A drawing robot carries a felt pen, 8 mm thick and 10 g, which slides down under its own weight. This part keeps the pen upright, with its point within 1 mm of the hole's axis on the paper.

It sits in a round hole of 10.8 mm in a circuit board 1.6 mm thick. Taking the board's top as z = 0, the floor is at −16. The robot crosses mat edges 1 mm high. Motor magnets spin on both sides, from 6.5 mm off the axis and from z = 1.2 upward; neither pen nor guide may touch them.

It should go in from above by hand, without tools. Pupils push pens in and out many times a day. Quantity: 5,000 a year.

Length keeps a loose pen upright. The tube hangs 12 mm under the board's top and ends 4 mm over the floor. Its bore is 8.3 mm at the bottom and widens upward by 0.6° of draft a side. The pen can then lean 2°, and its point strays 0.15 + 4 × 0.035 = 0.3 mm, plus 0.1 mm of play in the hole. A 9 mm mouth leads the pen in.

A rim 12.2 mm across and 0.9 mm high rests on the board and stays inside the magnets. Two arms cut from the 1 mm wall carry barbs that catch under the board. Each bends 0.6 mm going in, as the corners of its straight barb must pass the round hole: 1.5 × 1 × 0.6/7.3² = 1.7% strain as a flat strip, and nearly 3% with its curve, which ABS bears in a snap made once. The barbs' sloping tops take up some scatter in the board's thickness, but alone not the usual ±10%. If the barbs started right under a board of 1.6 mm, one of 1.76 mm would hold each arm 2 × 0.16 = 0.32 mm inward by their corners. That would leave 8.5 − 0.64 = 7.9 mm between the arms, and the pen would jam. So the barbs start 0.1 mm lower, at z = −1.7: the thick board then holds each arm only 2 × 0.06 = 0.12 mm inward, which leaves over 8.2 mm. Under a board of 1.44 mm the guide can then rock by 0.26 mm over the 7.6 mm from rim to barb: the point strays 16 × 0.26/7.6 = 0.55 mm more, 0.95 mm in all, still within 1 mm.

The rim is open over the arms, so the mould's upper half reaches the barbs and no slide is needed.

The part in build123d (millimetres):

```python
"""Pen guide. The board's top is at z = 0."""

import math
from build123d import *

UP = (Align.CENTER, Align.CENTER, Align.MIN)
DOWN = (Align.CENTER, Align.CENTER, Align.MAX)
SHUT_OFF = 3  # degrees, on the edges of openings where a mould's halves slide shut on each other
SHUT_OFF_SLOPE = math.tan(math.radians(SHUT_OFF))
BOARD_T = 1.6
PEN_D, PEN_PLAY, PEN_MOUTH = 8, 0.3, 9
GUIDE_D = 10.6
GUIDE_DROP = 12
GUIDE_RIM_D = 12.2
GUIDE_RIM_H = 0.9
GUIDE_ARM_W, GUIDE_ARM_ROOT, GUIDE_SLIT, GUIDE_BARB = 3.8, 9.5, 0.8, 0.5  # arm and slits, at the root
GUIDE_BARB_TOP = -BOARD_T - 0.1  # the gap keeps a thick board from pressing the arms onto the pen
DEEP_DRAFT = 0.6  # degrees, on the guide's tall thin walls


def guide_barbs():
    """The two barbs, which the arms carry under the board."""
    wall, tip = GUIDE_D / 2 - 0.1, GUIDE_D / 2 + GUIDE_BARB
    with BuildPart() as barbs:
        with BuildSketch(Plane.YZ):  # the sloping top takes up some scatter of the board's thickness
            with Locations((0, GUIDE_BARB_TOP)):
                Polygon((wall - 0.6, 0), (wall - 0.6, -3.6), (wall - 0.3, -3.6), (tip, -0.7), (tip, -0.3), (wall, 0), align=None)
            mirror(about=Plane.YZ)
        extrude(amount=GUIDE_ARM_W / 2, both=True)
    return barbs.part


def guide_slits(arm_top=GUIDE_BARB_TOP):
    """The opening that frees the two tapered arms, seen along y."""
    with BuildSketch(Plane.XZ) as slits:
        with Locations((0, -GUIDE_ARM_ROOT)):
            Trapezoid(GUIDE_ARM_W + 2 * (GUIDE_SLIT + GUIDE_DROP * SHUT_OFF_SLOPE), GUIDE_DROP, 90 + SHUT_OFF, align=(Align.CENTER, Align.MIN))
            Trapezoid(GUIDE_ARM_W, GUIDE_ARM_ROOT + arm_top, 90 - SHUT_OFF, align=(Align.CENTER, Align.MIN), mode=Mode.SUBTRACT)
    return slits.sketch


bore = (PEN_D + PEN_PLAY) / 2
with BuildPart() as guide:
    with BuildSketch():
        Circle(GUIDE_D / 2)
    extrude(amount=-GUIDE_DROP, taper=DEEP_DRAFT)
    Cylinder(GUIDE_RIM_D / 2, GUIDE_RIM_H, align=UP)
    chamfer(guide.edges().group_by(Axis.Z)[0] + guide.edges().group_by(Axis.Z)[-1], 0.3)
    add(guide_barbs())
    extrude(guide_slits(), amount=GUIDE_RIM_D, both=True, mode=Mode.SUBTRACT)
    with BuildSketch(Plane.XY.offset(-GUIDE_DROP)):
        Circle(bore)
    extrude(amount=GUIDE_DROP + GUIDE_RIM_H, taper=-DEEP_DRAFT, mode=Mode.SUBTRACT)
    with Locations((0, 0, GUIDE_RIM_H)):
        Cone(bore, PEN_MOUTH / 2, 0.6, align=DOWN, mode=Mode.SUBTRACT)  # leads the pen in

result = guide.part
```
